Two upright cheeks carry the arbors of a small clockwork train. Yours is the left one; the right one will be made to suit yours. Datum: the winding arbor's axis at the inner face of the frame's left limb, inward positive.

The limb is 0.8 mm sheet with two slots, 9.1 mm wide at the winding axis and 4.1 mm wide at the escape axis 17.5 mm below. Both open to the front and end round on those axes. The limb reaches 24 mm down and 15.5 mm up. A plate closes the front 17 mm from the axis; the frame's web is 16 mm behind.

Journals: 3.9 mm winding, 1.5 mm escape, both steel and unoiled. The barrel's 7.8 mm hub runs at 1.4 mm, with a gate stub up to 0.5 mm high at about 3.4 mm radius. The barrel's gear is 30.6 mm across, from 1.6 to 3.9 mm; the escape wheel is 25.6 mm across, from 9.2 to 13.6 mm. The right cheek's outer face must stay 18 mm from yours. Bearing load is up to 14 N. Yearly need: 100,000.

Dry steel journals ask for a plastic that slides well, so the cheek is moulded acetal. The plate is 1.2 mm thick, and bosses of 9 and 4 mm fill the limb's slots to their full 0.8 mm. The bearings are thus 2 mm long, and 14 N on the smaller one, 1.5 × 2 mm, is 4.7 MPa. Bores have 0.1 mm of play.

The cheek reaches to within 0.1 mm of the front plate, which therefore keeps the bosses in their slots.

To hold the cheeks apart I mould four pillars on this one, at 26.4 × 22 mm about the winding axis. There they pass both the gear and the escape wheel by about 0.5 mm. They taper from 2.8 to 2.5 mm for draft and end in a shoulder at 14.8 mm, which sets the spacing. Pegs of 1.85 mm beyond it press into the right cheek for handling.

A ring groove, 1.6 mm wide and 0.6 mm deep, takes the barrel's gate stub. The hub runs on the land inside it, and the 9 mm boss backs the thinned plate. A groove of 0.5 mm would be no deeper than the tallest stub, which would rub on its floor when the hub is on the land; 0.6 mm leaves the stub 0.1 mm.

The part in FreeCAD (millimetres):

```python
"""Left cheek. Its four pillars hold both cheeks out against the limbs, and set the arbors' end play."""

import math

import FreeCAD as App
import Part
from FreeCAD import Vector

PLATE_T = 1
KEY_Y = 18
KEY_Z = 69
ESCAPE_PIN_D = 1.5
MODULE = 0.5
GEAR_TEETH = 60
PINION_TEETH = 10
ESCAPE_Z = KEY_Z - MODULE * (GEAR_TEETH + PINION_TEETH) / 2
RELIEF_R, RELIEF_W, RELIEF_DEPTH = 3.4, 1.6, 0.6  # ring groove in the left cheek, 0.1 deeper than the tallest stub of the barrel's gate
JOURNAL_BORE = 4
PLAY = 0.1
SHEET = 0.8
WEB_Y = 34
LIMB_XS = (-11.4, 6.6)
CHEEK_T, CHEEK_ZS, CHEEK_BOSSES = 1.2, (47, 83), (9, 4)
PILLAR_PITCH = (26.4, 22)
PILLAR_D = 2.8
PEG_D = 1.8
PEG_L = 3
PEG_GRIP = 0.05
SOCKET_H = 2


def cheek_plate():
    """Carries one end of both arbors, and reaches to the tempo plate, which keeps its bosses in the limb's slots.
    Its origin is on the winding arbor, at the limb's inner face."""
    cheek = Part.makeBox(
        WEB_Y - SHEET - PLATE_T - PLAY,
        CHEEK_ZS[1] - CHEEK_ZS[0],
        CHEEK_T,
        Vector(PLATE_T + PLAY - KEY_Y, CHEEK_ZS[0] - KEY_Z, 0),
    )
    cheek = cheek.makeFillet(1, [e for e in cheek.Edges if e.BoundBox.ZLength > CHEEK_T / 2])
    for y, boss, bore in zip((0, ESCAPE_Z - KEY_Z), CHEEK_BOSSES, (JOURNAL_BORE, ESCAPE_PIN_D + PLAY)):
        outer = Vector(0, y, -SHEET)
        cheek = cheek.fuse(Part.makeCylinder(boss / 2, SHEET, outer))
        cheek = cheek.cut(Part.makeCylinder(bore / 2, SHEET + CHEEK_T, outer))
    return cheek


top, peg = LIMB_XS[1] - LIMB_XS[0] - CHEEK_T - SOCKET_H, (PEG_D + PEG_GRIP) / 2

# the barrel's hub runs on the land inside this groove
floor_z = CHEEK_T - RELIEF_DEPTH
slope = RELIEF_DEPTH / math.tan(math.radians(80))
r_in, r_out = RELIEF_R - RELIEF_W / 2, RELIEF_R + RELIEF_W / 2
groove = Part.makeCone(r_out - slope, r_out, RELIEF_DEPTH, Vector(0, 0, floor_z)).cut(
    Part.makeCone(r_in + slope, r_in, RELIEF_DEPTH, Vector(0, 0, floor_z))
)
floor_edges = [e for e in groove.Edges if all(abs(v.Z - floor_z) < 1e-5 for v in e.Vertexes)]
groove = groove.makeFillet(0.3, floor_edges)

pillar = Part.makeCone(PILLAR_D / 2, PILLAR_D / 2 - 0.15, top - CHEEK_T, Vector(0, 0, CHEEK_T)).multiFuse([
    Part.makeCylinder(peg, PEG_L - 0.4, Vector(0, 0, top)),
    Part.makeCone(peg, peg - 0.2, 0.4, Vector(0, 0, top + PEG_L - 0.4)),
])
pillars = [
    pillar.translated(Vector(x * PILLAR_PITCH[0] / 2, y * PILLAR_PITCH[1] / 2, 0))
    for x in (-1, 1)
    for y in (-1, 1)
]

result = cheek_plate().cut(groove).multiFuse(pillars).removeSplitter()
Part.show(result)
```
